Holder for the floating wear ring round a pump impeller's eye. Heights count from the upper face of the chamber floor.

- **Floor:** flat stainless 304 sheet with a 58 mm central hole. The holder sits on it, concentric.
- **Wear ring:** PTFE, 66 mm outside, 56.4 mm bore, 4.5 mm high, its edges chamfered 0.4 mm. It must slide at least 0.5 mm sideways in any direction. Water presses it downward with up to 0.145 MPa.
- **Eye:** 56 mm across, turning at 2,920 rpm through ring and floor.
- **Retainer:** a split spring ring, 0.8 mm thick and 68 mm across, with four 6 mm tongues that reach out to 70 mm. It must latch over the wear ring and come out again.
- **Impeller underside:** a cone rising outward at 10°, 10.8 mm up at radius 34.5 mm. With the coupling off, the impeller should find a stop about 2.5 mm below its running height.
- Clean water to 90 °C; 36,000 a year.

The ring needs a flat floor to seal on, a wall with room to spare, and a latch. A drawn cup gives all three, and 36,000 a year pays for the tools. It is 0.8 mm stainless 304, which resists the water and welds to the chamber floor.

- **Bore:** 70 mm outside leaves 68.4 mm inside. The ring can slide 0.8 mm before its chamfered edge reaches the radius in the cup's corner.
- **Floor hole:** 58 mm leaves 1 mm round the eye, and still gives the ring a land to seal on.
- **Windows:** four, 9 × 1.2 mm, take the 6 × 0.8 mm tongues. They start 5.6 mm up. The ring's top is at 0.8 + 4.5 = 5.3 mm, so the retainer never pinches it.
- **Height:** the rim ends at 8.2 mm. The cone passes 10.76 mm up over the rim's inner edge, so the uncoupled impeller drops 2.56 mm and rests there.

The part in build123d (millimetres):

```python
"""Neck cup."""

from build123d import *

CHAMBER_HOLE = 58
NECK_SHEET, NECK_CUP_D, NECK_CUP_H = 0.8, 70, 8.2
RETAINER_Z = 5.6
TONGUES = 4
TONGUE_WINDOW = (9, 1.2)
UP = (Align.CENTER, Align.CENTER, Align.MIN)
CUT = Mode.SUBTRACT


def outline(*corners, plane=Plane.XZ):
    """A closed outline through corners (u, v), or (u, v, radius) where it is rounded."""
    with BuildSketch(plane) as sketch:
        Polygon(*[corner[:2] for corner in corners], align=None)
        for u, v, *radius in corners:
            if radius:
                fillet(sketch.vertices().sort_by_distance((u, v, 0))[0], radius[0])
    return sketch.sketch


def sheet_outline(thickness, *path, plane=Plane.XZ):
    """The section of a formed sheet: path is its middle line, with the inside radius at each bend."""
    points = [Vector(*p[:2]) for p in path]
    ways = [(b - a).normalized() for a, b in zip(points, points[1:])]
    sides = {1: [], -1: []}
    for given, point, before, after in zip(path, points, [ways[0], *ways], [*ways, ways[-1]]):
        mitre = Vector(-before.Y - after.Y, before.X + after.X) * (thickness / 2 / (1 + before.dot(after)))
        for side, corners in sides.items():
            corner = point + mitre * side
            outside = side * before.cross(after).Z < 0
            corners.append((corner.X, corner.Y, *[radius + thickness * outside for radius in given[2:]]))
    return outline(*sides[-1], *sides[1][::-1], plane=plane)


NECK_CUP_R = (NECK_CUP_D - NECK_SHEET) / 2
NECK_CUP_PATH = [(CHAMBER_HOLE / 2, NECK_SHEET / 2), (NECK_CUP_R, NECK_SHEET / 2, NECK_SHEET), (NECK_CUP_R, NECK_CUP_H)]


def pressing(thickness, path):
    with BuildPart() as shell:
        revolve(sheet_outline(thickness, *path), Axis.Z)
    return shell.part


with BuildPart() as cup:
    add(pressing(NECK_SHEET, NECK_CUP_PATH))
    with Locations((0, 0, RETAINER_Z)), PolarLocations(NECK_CUP_R, TONGUES):
        Box(4 * NECK_SHEET, *TONGUE_WINDOW, align=UP, mode=CUT)

result = cup.part
```
